A stereo camera looks out through two openings in the brushed aluminium front of a warehouse vehicle, and each opening needs a frame that holds its window and covers the cut edge.

The skin is 3 mm thick with a 37 mm hole. The window is a tinted acrylic disc, 33.8 across and 2 thick, put in from inside. The lens front is 5 mm behind the skin's outer face, so nothing may stand further in than the skin's inner face. Each lens sees a 90 degree cone; allow for its apex lying as deep as 16 mm behind the outer face. Keep it low outside, within 3 mm, because people wipe the front down.

Make it match the skin. We need 800 a year.

The view decides the inside. From an apex 16 mm deep, a 90 degree cone is 32 mm wide at the skin's surface, so that is the clear opening. In front of it the bore flares at 45 degrees to 35, along the edge of the cone.

Behind the opening a 34 mm seat takes the disc against a 1 mm shoulder, and the disc ends flush with the skin's inner face, 2 mm off the lens. The spigot around it is 36.8, a close fit in the hole, with a 1.4 mm wall. That is too thin for a thread, so both disc and bezel are glued.

A 42 mm rim covers the hole's edge by 2.5 all round. It stands 1.5 proud and is bevelled, so a cloth doesn't snag. I turn it from 6061 and anodise it, to go with the skin.

The model, in CadQuery:

```python
"""Camera bezel."""

import cadquery as cq

SKIN_T = 3
BEZEL_D = 42
BEZEL_HOLE = 37
WINDOW_D = 32


def half_section(*corners):
    """(radius, height) corners of a round piece."""
    return cq.Workplane("XZ").polyline(corners).close()


r, s, w = BEZEL_D / 2, BEZEL_HOLE / 2 - 0.1, WINDOW_D / 2
bezel = half_section(
    (w + 1, -SKIN_T),
    (s - 0.3, -SKIN_T),
    (s, -SKIN_T + 0.3),
    (s, 0),
    (r, 0),
    (r, 0.5),
    (r - 1, 1.5),
    (w + 1.5, 1.5),
    (w, 0),
    (w, -1),
    (w + 1, -1),
).revolve(360, (0, 0, 0), (0, 1, 0))

result = bezel
```
